Wires cross a robot joint inside a tube that turns with the output, up to 360° each way, and carries the output's angle back to an encoder; 18,000 a year are needed. From its end in the output flange, the flange's bore is 16.5 mm for 6.5 mm; a motor shaft of 19 mm bore spins round the tube at 3,030 rpm from 7.5 to 71 mm; a lip seal for a 17 mm shaft, which spins with the motor shaft, keeps grease back from 71 to 74, a bearing of 17 mm bore sits from 89.8 to 93.8, and an encoder ring of 16.5 mm bore, with an M2 set screw at 100.4, lies from 96.6 to 102.1. Two 2 mm wires and a bus pair must pass with plugs up to 4.5 mm wide, side by side or in turn, and a bush of 14 mm outside is pressed into the flange's end.

The tube carries hardly any load, but it must run true past a spinning shaft and give a seal a hard track. Drawn 6061 tube of 18 x 2 mm has the 14 mm bore that the bush wants, and clears the shaft by 0.5 mm all round. Only its ends are turned.

At the flange it is turned to 16.46 mm against a shoulder and bonded in. Just short of the shaft's end it drops to a 16.98 mm journal that serves seal and bearing together. The last 5.5 mm, for the encoder ring, is 16.46 mm again, so seal and bearing pass over that seat without scraping it. But the tube enters the seal against its lip, which is about 16.6 mm when free, and the step behind the seat, on which the encoder ring stops, rises squarely to 16.78 mm, which can cut the lip or fold it back. So the tube goes in with a tapered fitting sleeve over its end, 16.5 mm inside and 16.9 mm outside, that covers seat and flat up to the step and is drawn off afterwards. Ahead of the tube the sleeve narrows to 14 mm outside, so that it slips under the lip even when it lies against the shaft's bore, 1.05 mm off centre.

The ring's set screw bears on a milled flat, 0.25 mm below the ring's bore. Any burr then stays clear when the ring is pulled off, and the ring can't creep round. The wall there is still 1 mm.

Hard anodising keeps the seal's lip from wearing a groove in the aluminium. A layer of 0.03 mm adds as much to a diameter, and would take a journal turned to 16.98 mm to 17.01 mm, too big for the bearing. So the ends are turned 0.03 mm smaller, and the sizes given here are those after anodising. The bore's ends are chamfered 0.3 mm, so that the bush enters easily and no edge can cut a wire.

The part in build123d (millimetres):

```python
"""Large cable tube, hard anodised; its sizes are those after anodising. Its end in the output flange lies at z = -64.5, and z points to the encoder ring."""

import functools
import math
from build123d import *

SHOULDER_OFFSET = 137.8
WRIST_2 = 99.7
RATIO = 101
EFFICIENCY = 0.75
HEAD = {2: 3.8, 2.5: 4.5, 3: 5.5, 4: 7, 5: 8.5, 6: 10, 8: 13}
SLIP = 0.04
H7 = 0.02
FLANK = 30


def tan(degrees):
    return math.tan(math.radians(degrees))


class Coupling:
    """Toothed coupling under a black band: large, medium, small. Lengths along the axis count from its middle."""

    def __init__(c, k):
        c.name = ("Large", "Medium", "Small")[k]
        c.skin = (57, 47, 38)[k]  # radius over the band
        c.half = (6.5, 5, 4)[k]  # half the band's width
        c.clamp = (55.7, 45.8, 37)[k]  # outer radius of the clamp
        c.clamp_half = c.half - (0.7, 0.5, 0.4)[k]
        c.rim_half = (5, 3.5, 3)[k]  # half its rim between the bevels, which stay clear of the screws' recesses
        c.grip = (0.8, 0.7, 0.55)[k]  # the band is drawn so far into the clamp: it is stretched by 1.5 %
        c.ridge = (47.4, 38.5, 30.9)[k]  # radii of the flanges' ridge, neck and waist
        c.neck = (44.8, 36.3, 29.3)[k]
        c.waist = (46.4, 37.5, 30.1)[k]
        c.ridge_from, c.ridge_to = ((2.9, 3.3), (2.2, 2.5), (1.7, 2))[k]
        c.flank_end = c.ridge_to + (c.ridge - c.neck) * tan(FLANK)
        c.bore = (42.4, 33.5, 27)[k]  # radius in the toothed flange, which takes the pilot
        c.throat = (39, 30.5, 24.3)[k]  # radius in the flange with the cavities
        c.pilot = (1.2, 1, 0.8)[k]  # the cavities run out through it
        c.face = 0.1  # the faces stay apart, so that the flanks carry
        c.apex = (2.1, 1.6, 1.3)[k]  # floor of a cavity
        c.tip = (1.6, 1.2, 0.9)[k]  # tip of a tooth
        c.odd = (3, 2.5, 2)[k]  # one tooth is so much wider, and shows how the coupling is clocked
        c.peg, c.peg_at, c.peg_top = (((2, 6), 44.4, 3.3), ((2, 6), 35.2, 2.8), ((1.5, 4), 28.5, 2))[k]  # set wrong, it holds the flanges further apart than the clamp opens
        c.m, c.screw_long = ((4, 16), (3, 12), (2.5, 10))[k]  # tangential screws, tightened to 3, 1.25 and 0.7 N m
        c.screw_at, c.screw_seat = ((51.1, 7), (42, 5.5), (33.9, 4.5))[k]
        c.sink, c.split = ((9, 2.5), (6.5, 2), (5.3, 1.5))[k]  # recess for a screw's head; gap between the clamp's halves
        c.sink_at = c.screw_at + (c.sink - HEAD[c.m]) / 2 - 0.2  # so that it opens to the outside


LARGE_COUPLING = Coupling(0)
SMALL_COUPLING = Coupling(2)
RING_THICK = 0.8
LINING_THICK = 0.8
SLEEVE_LONG = 18
SLEEVE_SINK = 0.5
PLATE_THICK = 2.5
STANDOFF = 10
TRACK_THICK = 2
TRACK_GAP = 0.6
READER = (11.5, 16, 3)
RING_HUB, RING_FLAT = (2.5, 3.5), 0.25  # wall and height of the output ring's hub; its set screw bears on a flat


class JointSize:
    """Joint module, large or small. z is its axis and points to the cap, x is the axis of its side port."""

    def __init__(j, k):
        j.name, j.c = (("Large", LARGE_COUPLING), ("Small", SMALL_COUPLING))[k]
        j.end = (-62, -46.5)[k]  # the band's side at the output
        j.face = j.end + RING_THICK  # the housing's
        j.mid = j.end - j.c.half
        j.port = (SHOULDER_OFFSET, WRIST_2)[k] + j.mid  # middle of the coupling at the side port
        j.radius = (58, 39)[k]  # at the cap
        j.blend = (8, 8)[k]
        j.rim, j.slant = ((35, 21), (24.5, 20))[k]  # the rim's height on the axis, and its slope
        j.top, j.tilt = ((63, 8), (54, 2))[k]  # the same of the cap's top
        j.cap_inset, j.cap_round, j.lip = ((5, 15, 4), (3.5, 13, 3))[k]
        j.cap_circle = (51, 32.7)[k]
        j.pad = (None, (16, 31))[k]  # width and top of the raised pad on the cap's tall side
        j.cap_screws = (((48, 16, 44), (-48, 16, 44), (143, 35, 15), (-143, 35, 15)), ((45, 16, 31), (-45, 16, 31), (180, 40, 7)))[k]  # angle, length, top of the boss
        j.room = (54, 35.2)[k]  # radius under the cap
        j.channel = ((46, 20, -7), (28.5, 12, -5))[k]  # cable way into the port: floor, half width, bottom
        # Hat-type strain wave gear on a crossed roller bearing
        j.size, j.gear_average, j.gear_peak, j.gear_shock = ((25, 140, 204, 369), (14, 14, 36, 70))[k]  # N m; the last in an emergency stop
        j.gear = (55, 35)[k]  # outside and screw circles as the SHG-25 (110, 102, 77) and the SHG-14 (70, 64, 44)
        j.seat, j.ring_face, j.out_face = ((-23, -50, -56), (-18.5, -38.5, -42.5))[k]
        j.race, j.roller = ((42.5, 3.5), (26.5, 2.5))[k]
        j.flex, j.flex_flange = ((31.5, 3), (17.7, 2.5))[k]
        j.pilot, j.pilot_long = ((33, 4), (19, 3))[k]
        j.m, j.gear_count, j.out_count = ((4, 12, 16), (3, 8, 8))[k]
        j.gear_circle, j.gear_screw = ((51, 35), (32, 25))[k]
        j.out_circle, j.out_screw, j.out_seat = ((38.5, 12, -60.3), (22, 8, -45))[k]
        j.out_floor = j.out_seat - j.m - 0.2
        # Motor shaft in two ball bearings
        j.bearing, j.journal, j.bearing_seat, j.bearing_wide, j.inner_ring = (("6805", 12.5, 18.5, 7, 14.4), ("6802", 7.5, 12, 5, 8.95))[k]
        j.front = (-57, -42.5)[k]
        j.preload_spring, j.preload = (((36.6, 20.4, 0.5, 1.3), 0.95), ((23.7, 14.3, 0.4, 0.9), 0.65))[k]  # behind the front bearing: outside, bore, thickness, free height; fitted height
        j.cam_seat, j.cam_flat, j.collar, j.collar_from = ((13.5, 12.7, 15, -39), (8.2, 7.6, 10, -30))[k]
        j.seal, j.seal_wide, j.hub = ((20, 5, 24), (13, 4, 16))[k]
        j.shaft_bore, j.hub_seat, j.press = ((9.5, 11.5, 0.05), (5.75, 7, 0.045))[k]  # the hub is pressed on, ground bore on ground seat
        j.tube, j.tube_bore, j.tube_stock = ((8.5, 7, 9), (5, 3.5, 5.25))[k]  # the journal for seal and bearing; the tube as drawn
        j.tube_bearing, j.tube_bearing_seat, j.tube_flange = (("F6703", 11.5, 12.25), ("F6700", 7.5, 8.25))[k]
        j.tube_seat = j.tube - 0.25
        # Frameless motor
        j.stator, j.stack, j.winding, j.air_gap, j.rotor_bore, j.stator_rim = ((42.5, 16, 5.5, 31.5, 25.5, 2.2), (25, 8, 4, 17.5, 13, 1.6))[k]
        j.stack_from, j.web = ((-9.5, -17), (-7, -12))[k]  # the stator's shoulder; the floor under its windings
        j.slots, j.poles = 18, 20
        j.shaft_end = j.stack_from + j.stack
        j.torque, j.amps, j.peak = ((1.7, 15, 150), (0.25, 3.4, 28))[k]  # the motor's N m all day and its current (36 V and 23 V at full speed); the controller's limit at the joint
        j.rated = min(math.floor(j.torque * RATIO * EFFICIENCY), j.gear_average)
        j.peak_amps = math.ceil(j.amps * j.peak / (j.torque * RATIO * EFFICIENCY) - 0.1)
        # Brake, encoders and board
        j.star = j.stack_from + j.stack + j.winding + 1.5
        j.shelf = j.star - 5
        j.star_seat, j.star_shoulder, j.star_root, j.star_tip = ((15, 23, 20, 45.5), (10, 12, 14, 27))[k]
        j.star_arm, j.star_round = ((8.5, 10), (5, 5))[k]  # stopped from full speed, with the clutch slipping, an arm takes 430 N at 850 MPa, or 180 N at 450 MPa
        j.pressure_plate, j.pressure_thick, j.hub_flat = ((24, 1.5, 14), (16.5, 1, 9.2))[k]  # two flats on the hub key both plates
        j.clip_groove, j.clip_thick, j.clip_wide = ((14.3, 1.5, 3.5), (9.5, 1.2, 2.6))[k]  # DIN 471
        # 153 N and 39 N, on the level part of the springs' curves, so that wear asks for no setting: the joints slip at 220 and 39 N m, and at 165 and 29 with a friction of 0.3
        j.friction_spring, j.fitted = (((46.5, 30.5, 0.6, 1.5), 0.85), ((31.7, 20.4, 0.35, 0.9), 0.55))[k]
        j.clutch = LINING_THICK + j.pressure_thick
        j.brake_circle, j.solenoid_circle, j.sleeve_circle = ((47, 46.5, 50), (29, 28.5, 31.2))[k]
        j.track, j.track_seat = ((24.5, 13.5), (14.5, 8.5))[k]
        j.plate = j.shelf - SLEEVE_SINK + SLEEVE_LONG
        j.motor_track = j.plate - READER[2] - TRACK_GAP - TRACK_THICK
        j.out_track = j.plate + PLATE_THICK + READER[2] + TRACK_GAP
        j.plate_disc, j.plate_edge, j.plate_lobe, j.guard_wide = ((41, 53.8, 4.2, 16), (27.5, 35, 4.3, 8))[k]
        j.board = j.plate + PLATE_THICK + STANDOFF
        j.board_radius = (45, 28.5)[k]
        j.standoff_circle, j.standoff_at = ((36, (30, 150, 270)), (23, (60, 180, 300)))[k]
        j.motor_at, j.motor_reader_at, j.out_reader_at = ((180, 232, 335), (145, 215, 270))[k]
        j.set_screw_at = (172, 205)[k]  # toward the low side of the rim
        j.riser, j.mouth = ((51.2, 41.5), (32.5, 26))[k]  # radii where the wires rise and are plugged in
        j.lead = (2, 1.4)[k]  # motor leads of 1.5 and 0.35 mm2

    def outside(j, z):
        return j.c.skin + (j.radius - j.c.skin) * (z - j.end) / (j.rim - j.end)


LARGE = JointSize(0)


def half_section(points):
    """Half section through (radius, z) points, to be revolved about z."""
    return Face(Wire.make_polygon([(r, 0, z) for r, z in points]))


def guide_outline(j):
    """The cable tube: bonded into the output flange at one end; at the other it has the journal for seal and bearing, and the output encoder's ring."""
    seat, journal, shoulder, top = j.tube_seat - SLIP / 2, j.tube - H7 / 2, j.front - j.preload, j.out_track + TRACK_THICK + RING_HUB[1]
    # The encoder ring stops on the square step at out_track; a tapered fitting sleeve covers it while the tube enters the seal
    return [(seat - 0.3, j.out_floor), (seat, j.out_floor + 0.6), (seat, shoulder), (j.tube_stock, shoulder), (j.tube_stock, j.shaft_end - 3), (journal, j.shaft_end - 2),
            (journal, j.out_track - 0.6), (journal - 0.1, j.out_track), (seat, j.out_track), (seat, top - 0.3), (seat - 0.3, top)]


@functools.cache
def cable_tube(j):
    outline = guide_outline(j)
    top = outline[-1][1]
    with BuildPart() as tube:
        revolve(half_section([(j.tube_bore, j.out_floor + 0.3), (j.tube_bore + 0.3, j.out_floor), *outline, (j.tube_bore + 0.3, top), (j.tube_bore, top - 0.3)]), Axis.Z)
        with Locations((j.tube_seat - RING_FLAT, 0, top)):  # the flat for the ring's set screw
            Box(1, 2 * j.tube, RING_HUB[1], align=(Align.MIN, Align.CENTER, Align.MAX), mode=Mode.SUBTRACT)
    return tube.part


result = cable_tube(LARGE)
```
